- The body of a floor robot's brush roller. It carries bristles and rubber blades and turns at about 1,100 rpm.
- Datum: middle of the axis. The end caps' flanges meet it at 79 mm each way.
- End caps: 13.9 mm spigots, 7 mm long, each with two slots 1.6 mm wide, opposite each other. One cap drives with up to 0.22 N m.
- Two blades, opposite each other, with feet at radius 8.5. Both twist 80 degrees from the middle to each end, in mirror image. Each has 12 barbed tabs for 3 mm holes, from 5.5 mm off the middle at 12.5 mm pitch.
- 44 stapled tufts for 2.4 mm holes, in two rows midway between the blades with the same twist, from 3.5 mm off the middle at 7 mm pitch.
- Brush tips run at radius 19.
- Dust, grit, hair, damp floors.
- 300,000 a year.

Sixty-eight holes point outward at 34 different angles, too many for a mould to core. I mould the body in ABS and drill the holes afterwards, on the tufting machine.

- The outside has four twisted crests at radius 10.7. Between them, lands at radius 8.5 take the blades' feet, and lands at radius 10 give the tufts a deeper hole. Four slides form this shape.
- Two long core pins make the bore, 14 mm at the ends and narrowing by 0.52 degrees a side. They leave a 2 mm web in the middle. Under the blades the wall is 1.5 mm at the ends and 2.2 mm near the middle, thin enough for the barbs to button through.
- Two ribs in the bore, 1.2 mm wide and deep, enter the caps' slots and take the torque: 0.22 / (2 x 0.0064) = 17 N each. The drive then does not hang on glue alone.

CAD program (CadQuery, mm):

```python
"""Roller core."""

import math
import cadquery as cq

CORE_HALF = 79
CORE_R = 8.5
CORE_BORE = 14
TWIST = 80
CAP_D = 25
TUFT_PITCH = 7
TUFT_HOLE = 2.4
TUFT_RIDGE = 10
TAB_FROM = 5.5
TAB_PITCH = 12.5
TAB_HOLE = 3
BORE_DRAFT = 0.52


def polar(radius, degrees):
    return radius * math.cos(math.radians(degrees)), radius * math.sin(math.radians(degrees))


def core_bore():
    """The drafted bore of one end, from z = 1 outward, less its ribs."""
    depth = CORE_HALF - 1
    narrowing = depth * math.tan(math.radians(BORE_DRAFT))
    bore = (
        cq.Workplane("YZ")
        .polyline([(0, 1), (CORE_BORE / 2 - narrowing, 1), (CORE_BORE / 2, CORE_HALF), (0, CORE_HALF)])
        .close()
        .revolve(360, (0, 0), (0, 1))
    )
    # Two ribs in the core's bore, by which the caps drive it
    inner = CORE_BORE / 2 - 1.2 - narrowing
    middle = (inner + CORE_BORE) / 2
    keys = (
        cq.Workplane("XY", origin=(0, 0, 1))
        .pushPoints([(0, middle), (0, -middle)])
        .rect(2 * (0.6 + narrowing), CORE_BORE - inner)
        .extrude(depth, taper=BORE_DRAFT)
    )
    return bore.cut(keys)


def row_places(turns, first, pitch):
    """Places along the rows that start at those angles, in mirrored pairs, each with x pointing outward."""
    steps = [first + pitch * k for k in range(int((CORE_HALF - first - 3) / pitch) + 1)]
    return [
        cq.Location((0, 0, way * z), (0, 0, 1), turn + TWIST * z / CORE_HALF)
        for turn in turns
        for z in steps
        for way in (1, -1)
    ]


TUFT_PLACES = row_places((90, 270), TUFT_PITCH / 2, TUFT_PITCH)
TAB_PLACES = row_places((0, 180), TAB_FROM, TAB_PITCH)
HOLE_END = 4.2  # drilled through the wall, to this radius


def core_blank():
    land, crest = 7, CORE_R + 2.1
    section = cq.Workplane("XY").moveTo(*polar(CORE_R, -land))
    for a, r, following in (
        (0, CORE_R, TUFT_RIDGE),
        (90, TUFT_RIDGE, CORE_R),
        (180, CORE_R, TUFT_RIDGE),
        (270, TUFT_RIDGE, CORE_R),
    ):
        section = section.threePointArc(polar(r, a), polar(r, a + land)).threePointArc(
            polar(crest, a + 45), polar(following, a + 90 - land)
        )
    # The section twisted from the middle toward both ends
    half = section.close().twistExtrude(CORE_HALF, TWIST)
    bore = core_bore()
    return half.union(half.mirror("XY")).cut(bore).cut(bore.mirror("XY"))


def drills(places, d):
    drill = (
        cq.Workplane(cq.Plane(origin=(HOLE_END, 0, 0), xDir=(0, 4, -3), normal=(1, 0, 0)))
        .circle(d / 2)
        .extrude(CAP_D / 2 - HOLE_END)
        .val()
    )
    return [drill.moved(place) for place in places]


holes = cq.Workplane("XY").newObject(drills(TUFT_PLACES, TUFT_HOLE) + drills(TAB_PLACES, TAB_HOLE))

result = core_blank().cut(holes)
```
